- A rounded cover over the root of a robot's right arm. It turns with the arm and hides the gap to the torso.
- Datum: the shoulder axis at the arm's middle plane. x along the arm, y up, z outward from the robot.
- The arm beneath reaches y = ±31 and z = 29, with a domed end at x = -25.
- Torso wall: z = -35; the cap sweeps past it all the way round.
- Fixing point: a screw seat in the arm at (27, 12), z = 12, with a round socket 6.6 across and 1.5 deep. A 2.9 mm tapping screw comes through it from the body's side. The arm's skin has a 7.4 mm hole there.
- A second hole in that skin, 4.3 mm, lies on the axis.
- Outward room: z = 60.
- Only knocks and wiping load it. Screws must not show.
- 2,000 a year.

Nothing but knocks loads the cap, and its face must be clean, so it is a 2.5 mm ABS moulding held from inside. One boss reaches in to z = 12, enters the arm's socket and takes the screw. A 4 mm pin on the axis, 30 mm away, enters the second hole and keeps the cap from turning round its screw. A 2.5 mm wall hides some 1.5 mm of plastic behind it, so a solid pin, 4 mm thick, would leave a sink mark in the clean face. The pin therefore has a 2 mm core from its tip down to the wall, which leaves about 1 mm of plastic round it. The boss has a core too, but the plastic round it is 2.4 mm thick at the foot, 0.9 mm more than the wall hides, and on the full wall it would mark the face as well. There the wall is 0.7 mm thinner in a ring 1.5 mm wide round the boss, and the boss's core goes 0.7 mm deeper; the thickest spot under the boss is then 2.6 to 2.7 mm, hardly more than the wall.

The shell is 76 mm high at its fullest, between dome and rim, and closes in a dome round the arm's end. It stands 33.5 mm out, which leaves 2 mm over the arm's outer face; on the arm's upper flank the gap narrows to about 1 mm, which is enough, since the two turn together. Toward the body it ends at z = -33.5, so it clears the torso by 1.5 mm at every arm angle.

The front rim is cut on a slant, longer on top than below. Its plane leans about 17° to the mould's draw, so the two halves shut on each other along the rim and no slide is needed.

The part in CadQuery (millimetres):

```python
"""Right shoulder cap."""

import math
import cadquery as cq

WALL = 2.5
SMALL = 2.9
CAP_HALF = 33.5
CAP = [(-38, -38, 38, -CAP_HALF), (30, -38, 38, -CAP_HALF), (90, -40, 38, -CAP_HALF)]  # x, y0, y1, z0
CAP_POWER = 3.2  # of the outline: 2 an ellipse, 3 full, 6 nearly square
CAP_RIM, CAP_RIM_WAY = (57, 26, 0), (0.82, -0.57, -0.3)
CAP_BOSS = (27, 12)
CAP_RING = 9.8, 0.7  # round the boss's foot, out to this diameter, the wall is this much thinner, against a sink mark


def slope(degrees):
    return math.tan(math.radians(degrees))


def section(x, y0, y1, z0, mid, slope):
    """The outline across X at x: y0 to y1 wide at height mid, and down to z0. It leans in from mid by slope, the draft."""
    y, half, high = (y0 + y1) / 2, (y1 - y0) / 2, z0 - mid
    lean = min(slope * abs(high), 0.6 * half)
    fine = []
    for k in range(401):
        t = k * math.pi / 400
        rise = abs(math.sin(t)) ** (2 / CAP_POWER) if 0 < k < 400 else 0
        across = math.copysign(abs(math.cos(t)) ** (2 / CAP_POWER), math.cos(t))
        fine.append(cq.Vector(x, y + (half - lean * rise) * across, mid + high * rise))
    run = [0]
    for a, b in zip(fine, fine[1:]):
        run.append(run[-1] + (b - a).Length)
    points, i = [fine[0]], 0
    for k in range(1, 12):
        s = run[-1] * k / 12
        while run[i + 1] <= s:
            i += 1
        points.append(fine[i] + (fine[i + 1] - fine[i]) * ((s - run[i]) / (run[i + 1] - run[i])))
    points.append(fine[-1])
    ways = [cq.Vector(0, -lean, way * high).normalized() * (run[-1] / 12) for way in (1, -1)]
    curve = cq.Edge.makeSpline(points, tangents=ways, parameters=[float(k) for k in range(13)], scale=False)
    return cq.Wire.assembleEdges([curve, cq.Edge.makeLine(cq.Vector(x, y0, mid), cq.Vector(x, y1, mid))])


def rounded(s, depth):
    """Rows that close the end s over depth with a dome."""
    x, y0, y1, z0 = s
    y = (y0 + y1) / 2
    return [
        (x + depth * (1 - math.sqrt(1 - f * f)), y + (y0 - y) * f, y + (y1 - y) * f, CAP_HALF + (z0 - CAP_HALF) * f)
        for f in (0.12, 0.2, 0.3, 0.4, 0.5, 0.6, 0.7, 0.8, 0.87, 0.93, 0.97, 0.99, 1)
    ]


def even(rows):
    """Rows at even steps, on curves that pass through the given ones and never overshoot them: a loft through uneven sections bulges."""
    steps = [math.hypot(b[0] - a[0], max(abs(v - u) for u, v in zip(a[1:], b[1:]))) for a, b in zip(rows, rows[1:])]
    rates = [[(v - u) / h for u, v in zip(a, b)] for a, b, h in zip(rows, rows[1:], steps)]
    slopes = [rates[0], *([2 * p * q / (p + q) if p * q > 0 else 0 for p, q in zip(a, b)] for a, b in zip(rates, rates[1:])), rates[-1]]
    out, count = [], min(max(round(sum(steps) / 15), 20), 40)
    for i in range(count):
        s, k = i * sum(steps) / (count - 1), 0
        while k < len(steps) - 1 and s > steps[k]:
            s, k = s - steps[k], k + 1
        t, h = s / steps[k], steps[k]
        out.append([
            (1 + 2 * t) * (1 - t) ** 2 * a + t * (1 - t) ** 2 * h * p + t * t * (3 - 2 * t) * b + t * t * (t - 1) * h * q
            for a, b, p, q in zip(rows[k], rows[k + 1], slopes[k], slopes[k + 1])
        ])
    return out


def inset(rows, wall):
    """The rows of the room inside the wall, which runs 1 past the open end."""
    out = []
    for k, (x, y0, y1, z0) in enumerate(rows):
        a, b = rows[max(k - 1, 0)], rows[min(k + 1, len(rows) - 1)]
        d0, d1, d2 = (wall * math.hypot(1, (b[i] - a[i]) / (b[0] - a[0])) for i in (1, 2, 3))
        out.append((x, y0 + d0, y1 - d1, z0 + d2))
    out[0] = (out[0][0] + wall, *out[0][1:])
    out[-1] = (out[-1][0] + 1, *out[-1][1:])
    return out


def cap_skin(wall):
    """A smooth solid along X through the rows of CAP, with a domed start. With wall: the room inside, which also reaches 1 past the flat side."""
    rows = inset(CAP, wall) if wall else CAP
    rows = even(rounded(rows[0], 38 - wall) + rows[1:])
    mid = CAP_HALF + (1 if wall else 0)
    wires = []
    for k, r in enumerate(rows):
        a, b = rows[max(k - 1, 0)], rows[min(k + 1, len(rows) - 1)]
        steep = min(math.hypot(1, max(abs(b[1] - a[1]), abs(b[2] - a[2])) / (b[0] - a[0])), 4)
        wires.append(section(*r, mid, slope(1.5) * steep))
    return cq.Workplane(obj=cq.Solid.makeLoft(wires))


def post(x, y, z0, z1, d, draft=0.5):
    """A round post, d across at z0, that thickens toward z1."""
    high = abs(z1 - z0)
    cone = cq.Solid.makeCone(d / 2, d / 2 + high * slope(draft), high, cq.Vector(x, y, z0), cq.Vector(0, 0, z1 - z0))
    return cq.Workplane(obj=cone)


def boss(x, y, top, root, screw):
    """A boss with its pilot hole, cored down to the wall."""
    return post(x, y, top, root, 2.2 * screw).cut(post(x, y, top, root, round(0.8 * screw, 1), -0.5))


CAP_MEET = -12


def make_left_shoulder_cap():
    # the ring of thinner wall; the boss's core runs down to it
    ring = post(*CAP_BOSS, -26, -CAP_HALF, CAP_RING[0], -0.5).intersect(cap_skin(WALL - CAP_RING[1]))
    pin = post(0, 0, -24, -CAP_HALF, 4).cut(post(0, 0, -24, -CAP_HALF, 2, -0.5))  # cored down to the wall, as the boss is
    room = cap_skin(WALL).union(ring).cut(boss(*CAP_BOSS, CAP_MEET, -CAP_HALF, SMALL)).cut(pin)
    beyond_rim = cq.Workplane(cq.Plane(origin=CAP_RIM, normal=CAP_RIM_WAY)).rect(400, 400).extrude(200)
    return cap_skin(0).cut(room).cut(beyond_rim)


result = make_left_shoulder_cap().mirror("XY")
```
